- Joins an outer-rotor motor's magnet ring to its pinion and rear bearing. 2 N m peak, up to 3,360 rpm.
- 240 a year.
- Datum: the actuator's mounting face; all z run backward from it and are negative.
- Magnet ring: magnets end at z −22, 60.8 mm inside; their steel shell, 64.66 mm inside, runs on to z −24.
- Fixed coils: 57.6 mm across, ending at z −23.5.
- Pinion shank: 4 mm, knurled, z −12.8 to −23.
- Planet carrier ahead: 10 mm bore, rear face at z −15.3.
- Rear bearing: 8 x 16 x 5, inner ring 10.6 mm across, z −26.8 to −31.8.
- Encoder magnet, 6 x 2.5, facing backward at z −33.
- Fixed rear housing: 67.7 mm bore as far as z −24.6, then 62.4 mm to its floor at z −26.8.
- Low inertia wanted.

Pinion, magnets and bearing must share one axis, so the bell is turned from bar. 7075-T6 keeps it light and still holds a pressed knurl.

The coils end at z −23.5 and the housing floor lies at −26.8, so there are 3.3 mm for web and gaps. The web is 1.8 mm thick, with 0.7 mm to the coils and 0.8 mm to the floor. Its rim becomes a shallow cup round the coil ends: 58.8 mm inside and 61.4 outside, which leaves 0.6 and 0.5 mm.

The magnets rest on the rim's front face, and their shell is bonded over a 64.6 mm seat 2 mm long, 0.4 mm of it chamfer. At 2 N m the bond on the other 1.6 mm sees only 0.19 MPa.

A 9 mm nose enters the carrier's bore, and a 12 mm hub behind it holds the pinion. The 8 mm journal has a 10.4 mm shoulder that touches only the inner ring, and a pocket for the encoder magnet in its end. Six 15 mm holes lighten the web.

CAD program (CadQuery, mm):

```python
"""Rotor bell."""

import cadquery as cq

LEAD_IN = 0.4
SHAFT_FIT = 0.005
SUN_SHAFT_D = 4
SUN_ROOT = -12.8
ROTOR_BEARING = (8, 10.6, 16, 5)
STATOR_H = 15
STATOR_Z = -7
BELL_D, BELL_FRONT, BELL_BACK, BELL_NOSE_D, BELL_HUB_D, BELL_HUB_Z = 64.6, -24.2, -26, 9, 12, -16
BELL_RIM_BORE, BELL_RIM_Z = 61, (STATOR_Z - STATOR_H, -24)    # the rim lies in the magnet ring's skirt
BELL_CUP_D, BELL_CUP_BORE, BELL_CUP_Z = 61.4, 58.8, -22.7     # behind it a cup goes round the coils' ends
BELL_HOLE_D, BELL_HOLE_PCD, BELL_STEP_D = 15, 42, 10.4
ROTOR_BEARING_Z, ROTOR_END = -26.8, -33
MAGNET_D, MAGNET_H = 6, 2.5


def bell_section():
    bore, journal, pocket = SUN_SHAFT_D / 2, (ROTOR_BEARING[0] + SHAFT_FIT) / 2, MAGNET_D / 2 + 0.05
    front, back = BELL_RIM_Z
    return [(bore + LEAD_IN, SUN_ROOT), (BELL_NOSE_D / 2, SUN_ROOT), (BELL_NOSE_D / 2, BELL_HUB_Z), (BELL_HUB_D / 2, BELL_HUB_Z),
            (BELL_HUB_D / 2, BELL_FRONT), (BELL_CUP_BORE / 2, BELL_FRONT), (BELL_CUP_BORE / 2, BELL_CUP_Z), (BELL_RIM_BORE / 2, BELL_CUP_Z),
            (BELL_RIM_BORE / 2, front), (BELL_D / 2 - LEAD_IN, front), (BELL_D / 2, front - LEAD_IN), (BELL_D / 2, back),
            (BELL_CUP_D / 2, back), (BELL_CUP_D / 2, BELL_BACK),
            (BELL_STEP_D / 2, BELL_BACK), (BELL_STEP_D / 2, ROTOR_BEARING_Z), (journal, ROTOR_BEARING_Z), (journal, ROTOR_END + LEAD_IN),
            (journal - LEAD_IN, ROTOR_END), (pocket, ROTOR_END), (pocket, ROTOR_END + MAGNET_H), (bore, ROTOR_END + MAGNET_H),
            (bore, SUN_ROOT - LEAD_IN)]


result = (
    cq.Workplane("XZ")
    .polyline(bell_section())
    .close()
    .revolve(360, (0, 0, 0), (0, 1, 0))
    .copyWorkplane(cq.Workplane("XY"))
    .polarArray(BELL_HOLE_PCD / 2, 0, 360, 6)
    .hole(BELL_HOLE_D)
)
```
